When a drone flies into something flat, its nose should arrive before its camera lens. Please design the piece under the nose that makes sure of it.

Datum: midpoint between the two M3 nose screws, which are 28 mm apart; Y forward, Z up from the underside of the nose plate. The piece lies against that underside. The nose plate is 2.5 mm thick, 34 mm wide and reaches Y +7.1 on the centreline. A window in it ends at Y -2.4 and must stay open.

The lens edge sweeps a 16.7 mm radius about a cross axis at Y -11, Z 14.5. Above it, the roof plate reaches Y +4 at Z 34.5. A flat surface touching nose and roof must miss the lens at any tilt.

The craft weighs 0.7 kg. Make 3,000 a year.

With the nose plate alone, a flat surface resting on nose and roof would pass the lens by only about 0.2 mm. A front edge at Y +8 raises that to about 0.5 mm, so the bumper stands 0.9 mm ahead of the plate and takes the first contact.

It is routed from 2.5 mm phenolic laminate, which doubles the nose to 5 mm where it is struck. The front is a broad curve, and the ends stand 1.5 mm outside the plate on each side, so glancing blows land on the bumper too.

The rear edge passes 1.1 mm ahead of the window and sweeps back toward the ends, which leaves 1.6 mm of material behind each 3.2 mm screw hole. A cracked bumper comes off with the two nose screws. Phenolic is brittle in a hard crash, so I treat this as a spare part.

CAD program (FreeCAD, mm):

```python
"""Nose bumper. Z is up from its own underside; the brief's datum lies at Y 68, Z 2.5 here."""

import math
import FreeCAD as App
import Part
from FreeCAD import Vector

PLATE_T = 2.5
M3_CLEAR = 3.2
NOSE_POST = (14, 68)
BUMPER = [(0, 66.7, 3), (18.5, 64.2, 1), (18.5, 72.1, 3.5), (0, 78, 40)]


def contour(corners):
    """A face inside the corners, each rounded by its radius."""
    points = [Vector(x, y, 0) for x, y, _ in corners]
    ends = []
    for before, corner, after, (*_, radius) in zip(points[-1:] + points, points, points[1:] + points[:1], corners):
        come, go = (corner - before).normalize(), (after - corner).normalize()
        half_turn = come.getAngle(go) / 2
        reach = radius * math.tan(half_turn)
        middle = corner + (go - come).normalize() * (radius / math.cos(half_turn) - radius)
        ends.append((corner - come * reach, middle, corner + go * reach, come, radius))
    edges = []
    for (*_, start, _, _), (end, middle, leave, come, radius) in zip(ends[-1:] + ends, ends):
        assert (end - start).dot(come) > 0.01, f"two radii overlap at {end}"
        edges.append(Part.LineSegment(start, end).toShape())
        if radius:
            edges.append(Part.Arc(end, middle, leave).toShape())
    return Part.Face(Part.Wire(edges))


def mirrored(corners):
    return [(-x, y, radius) for x, y, radius in reversed(corners)]


def across(half):
    """The whole of an outline that is symmetric about the centreline."""
    return [c for c in half if c[0] or c[2]] + [c for c in mirrored(half) if c[0]]


def pair(*points):
    return [(side * x, y) for x, y in points for side in (1, -1)]


part = contour(across(BUMPER)).extrude(Vector(0, 0, PLATE_T))
for x, y in pair(NOSE_POST):
    part = part.cut(Part.makeCylinder(M3_CLEAR / 2, PLATE_T + 2, Vector(x, y, -1)))

result = part
Part.show(result)
```
